We need a short link that pulls a gripper finger shut from a central hub. Measure from the drive pin's axis; the hub pin is parallel to it, 17 mm away.

Drive end: two flanged bushes enter from the sides, 7.04 mm outside, 6 mm long in the seat, with 2 mm flanges. They run on a pin between two plates 22 mm apart, with 0.4 mm of end play wanted, and turn about 30 degrees.

Hub end: the hub's arm is 8.8 mm wide, and its corners reach 6.8 mm from the pin. A 3 mm dowel (m6), 18 mm long, rocks 3 degrees in that arm, so the link must hold it still. The link leans 11 to 14 degrees from square to the arm. The fitter presses the dowel in from one side with a small press. Screw heads above come to 6.3 mm from the hub pin's axis.

The link pulls 85 N, or pushes 101 N if the fingers jam. Dust and juice are normal. 1,500 a year.

At 101 N strength hardly matters; the joints set the sizes. The bush flanges and end play leave 17.6 mm of width between the plates. Both ends are rounded to 4.8 mm, which leaves 1.3 mm of wall round the 7 mm bush seat and 1.5 mm to the screw heads above.

A fork 9.6 mm wide takes the hub's arm with 0.4 mm each side and leaves 4 mm cheeks. Its floor is 7.4 mm from the drive pin. With the arm centred, that clears its corners by at least 0.9 mm along the link, even where the fork's floor is rounded, and keeps 3.9 mm of metal above the bush seat. When the arm lies against a cheek, 0.3 mm is left before the rounding: at 14 degrees of lean its corners reach 5.8 mm along the link, and the rounding starts 6.1 mm from the hub pin.

The dowel slips through the near cheek at 3.02 mm and grips in the far one at 2.98 mm. It is pressed over 4 mm only, and the fork isn't squeezed shut.

The link is milled from 6061-T6. Both holes are reamed in one set-up before the fork is slotted, while the metal is still solid, so they come out parallel.

The part in CadQuery (millimetres):

```python
"""Link. The drive pin is the z axis; y points to the hub pin in the fork."""

import cadquery as cq

PIN_SLIP, PIN_TIGHT, PIN_GRIP = 3.02, 2.98, 6  # a hub pin slips through the link's near cheek, grips in the far one and stops flush on the press's anvil
LEAD_IN = 0.3
LINK_L = 17
JOINT_R = 4.8  # round ends
JOINT_W = 17.6  # width between the bush flanges
EYE_D = 7
FORK_W, FORK_FLOOR, FORK_R = 9.6, 7.4, 3.5  # the floor is measured from the drive pin


link = (
    cq.Workplane("XY")
    .center(0, LINK_L / 2)
    .slot2D(LINK_L + 2 * JOINT_R, 2 * JOINT_R, 90)
    .extrude(JOINT_W / 2, both=True)
    .faces(">Z")
    .workplane(origin=(0, 0, 0))
    .hole(EYE_D)
    .moveTo(0, LINK_L)
    .cboreHole(PIN_TIGHT, PIN_SLIP, JOINT_W - PIN_GRIP)
    .faces("<Z or >Z")
    .edges()
    .chamfer(LEAD_IN)
)

fork = (
    cq.Workplane("YZ")
    .center(FORK_FLOOR + LINK_L, 0)
    .rect(2 * LINK_L, FORK_W)
    .extrude(2 * JOINT_R, both=True)
    .edges("|X")
    .fillet(FORK_R)
)

result = link.cut(fork)
```
